An encoder reads the angle of a swinging arm through a long thin shaft. This part holds the shaft on the arm, square and on the axis.

Interfaces, measured from the machined seat on the arm:
- Seat: 60 mm across, with a reamed 20 mm through hole, 24 mm long, and three M6 threads on a 42 mm circle.
- Shaft: ground, 10 mm h6, 530 mm long. Its far end turns in a bush 482 to 492 mm from the seat.

Conditions:
- The shaft must not slip or work loose; the torque is only encoder and bush friction.
- The arm turns 24° in all, slowly.
- Suction air flows past, so stay within the seat's diameter.
- Shaft and part go in together from the bush's side, after the arm is mounted.
- One a year.

The bush is nearly half a metre away, so squareness matters more than strength. Spigot, seat face and bore are therefore turned and reamed in one set-up, from S355 bar.

The spigot is 19.95 mm across and 15 mm long: it centres in the 20 mm hole with 0.05 mm of play and ends 9 mm short of its far side. A flange 56 mm across and 8 mm thick sets the squareness. It lies inside the 60 mm seat and has three 6.6 mm holes for M6.

A boss 20 mm across runs on 22 mm beyond the flange, so the bore grips the shaft over 45 mm in all. The bore is 9.97 mm, up to 0.03 under the shaft: a shrink fit, with no set screw to push the shaft off centre or shake loose. Pushed in cold, the shaft would need some 28 kN (200 MPa on 1410 mm² at a friction of 0.1), and its free 485 mm buckle at about 9 kN. So the part is heated to 350 °C, which opens the bore by 0.04 mm, and the cold shaft slides in at one go until it is flush with the spigot's end. Chamfers of 0.5 mm on the spigot's end help it into the arm.

The part in build123d (millimetres):

```python
"""Spindle hub."""

import math
from collections import namedtuple
from build123d import *

def sin(a):
    return math.sin(math.radians(a))


def cos(a):
    return math.cos(math.radians(a))


def tan(a):
    return math.tan(math.radians(a))


def polar(r, a):
    return (r * cos(a), r * sin(a))


def bolt_circle(d, n, start=0):
    return [polar(d / 2, start + 360 * k / n) for k in range(n)]


def top(z):
    return Plane.XY.offset(z)


Holes = namedtuple("Holes", "on at d depth kind through pitch sink", defaults=(True, None, None))
CLEAR = {3: 3.4, 4: 4.5, 5: 5.5, 6: 6.6, 8: 9, 10: 11, 12: 13.5, 20: 22, 24: 26}
TAP_RUNOUT = 3  # pitches of core hole under a blind thread
REAM_STOCK, REAM_RUNOUT = 0.3, 1.5
DRILL_POINT = 118


def drilled(on, at, d, depth, through=True, sink=None):
    return Holes(on, at, d, depth, "drill", through, None, sink)


LEAD_IN = 0.5
SPIGOT_PLAY = 0.05
SPINDLE_SPIGOT, SPINDLE_FLANGE, SPINDLE_BOSS, SPINDLE_GRIP = (20, 15), (56, 8), (20, 30), 0.03
SPINDLE_SCREWS = bolt_circle(42, 3, 90)
SPINDLE_HUB_HOLES = [drilled(top(SPINDLE_FLANGE[1]), SPINDLE_SCREWS, CLEAR[6], SPINDLE_FLANGE[1])]
SPINDLE_D = 10


def revolved(profile, plane=Plane.XZ):
    """A round solid from its half section, (radius, z) point by point."""
    with BuildPart() as part:
        with BuildSketch(plane):
            Polygon(*profile, align=None)
        revolve(axis=Axis(plane.origin, plane.y_dir))
    return part.part


def core(holes):
    """Diameter and full depth of the drill that goes before the tap or reamer."""
    if holes.kind == "tap":
        return round(round((holes.d - holes.pitch + 0.02) / 0.1) * 0.1, 1), holes.depth + TAP_RUNOUT * holes.pitch
    if holes.kind == "ream":
        return round(holes.d) - (REAM_STOCK if holes.d <= 13 else 0.25), holes.depth + REAM_RUNOUT
    return holes.d, holes.depth


def drill(*sets):
    """Cuts sets of holes into the part that is being built."""
    for holes in sets:
        r, (d, deep) = holes.d / 2, core(holes)
        profile = [(0, 0), (r, 0), (r, -holes.depth)]
        if holes.sink:
            profile[1:2] = [(holes.sink[0] / 2, 0), (holes.sink[0] / 2, -holes.sink[1]), (r, -holes.sink[1])]
        if holes.through:
            profile += [(0, -holes.depth)]
        else:
            profile += [(d / 2, -holes.depth), (d / 2, -deep)] * (d < holes.d) + [(0, -deep - d / 2 / tan(DRILL_POINT / 2))]
        hole = revolved(profile)
        add([holes.on.location * Pos(x, y) * hole for x, y in holes.at], mode=Mode.SUBTRACT)


def broken(profile, *which, size=LEAD_IN):
    """A half section with a lead-in chamfer at the corners of these numbers."""
    out = []
    for k, here in enumerate(profile):
        if k in which:
            out += [tuple(Vector(here) + (Vector(profile[(k + step) % len(profile)]) - Vector(here)).normalized() * size)[:2] for step in (-1, 1)]
        else:
            out.append(here)
    return out


def shaft(steps, start):
    """The half section of a stepped shaft from (diameter, end) pairs."""
    profile, z = [(0, start)], start
    for d, end in steps:
        profile += [(d / 2, z), (d / 2, end)]
        z = end
    return profile + [(0, z)]


def turned(profile, *sets):
    with BuildPart() as part:
        add(revolved(profile))
        drill(*sets)
    return part.part


SPINDLE_HUB_BORE = SPINDLE_D - SPINDLE_GRIP
SPINDLE_HUB = broken([(SPINDLE_HUB_BORE / 2, -SPINDLE_SPIGOT[1]), *shaft([(SPINDLE_SPIGOT[0] - SPIGOT_PLAY, 0), SPINDLE_FLANGE, SPINDLE_BOSS], -SPINDLE_SPIGOT[1])[1:-1],
                      (SPINDLE_HUB_BORE / 2, SPINDLE_BOSS[1])], 1, 4, 6)

result = turned(SPINDLE_HUB, *SPINDLE_HUB_HOLES)
```
